To count the dispensed volume without wires, two magnetic sensors in a removable panel watch a magnet on the last counter gear. That gear turns 16 times for each turn of the pump, and we want 16 counts from each of its turns.

The magnet sits on a plastic spigot, 4.9 mm in diameter and 4 mm long, with the gear's teeth behind it. All distances are from the spigot's axis or its free end. The neighbouring idler's hub comes within 6.8 mm of the axis, and the idler's large toothed wheel starts 5 mm from the free end. A plastic wall passes 7.0 mm from the axis. Beyond it are the sensors, 4 mm apart across the axis, with their near ends 11.5 mm out. They switch at 0.5 mT and sit a quarter of a signal period apart.

The magnet is turned by hand, so speed and load are low. It stays dry, at 15 to 40 °C. Annual quantity: 4,000.

Each sensor switches once at every pole that passes. Two sensors and eight poles round the rim give the 16 counts.

The sensors start 4.5 mm beyond the plastic wall's near face, so the field has some way to go. I therefore make the ring nearly as large as its room allows. At 13 mm across, it clears the idler's hub by 0.3 mm and the wall by 0.5 mm. It is 4 mm high, the spigot's full length, and stays 1 mm away from the idler's toothed wheel. Whether the field switches both sensors reliably is to be tested.

Ferrite is cheap, doesn't rust and can be magnetised with many poles. The ring is pressed and fired, then magnetised.

Fired ferrite is brittle, and a press fit would put the ring in tension and could crack it. The bore is therefore 5 mm, 0.1 mm larger than the spigot, and the gap takes glue.

The part in FreeCAD (millimetres):

```python
"""Magnet."""

import FreeCAD as App
import Part
from FreeCAD import Vector

MAGNET_D = 13
MAGNET_BORE = 5
MAGNET_H = 4

outside = Part.makeCylinder(MAGNET_D / 2, MAGNET_H)
bore = Part.makeCylinder(MAGNET_BORE / 2, MAGNET_H)

result = outside.cut(bore)
Part.show(result)
```
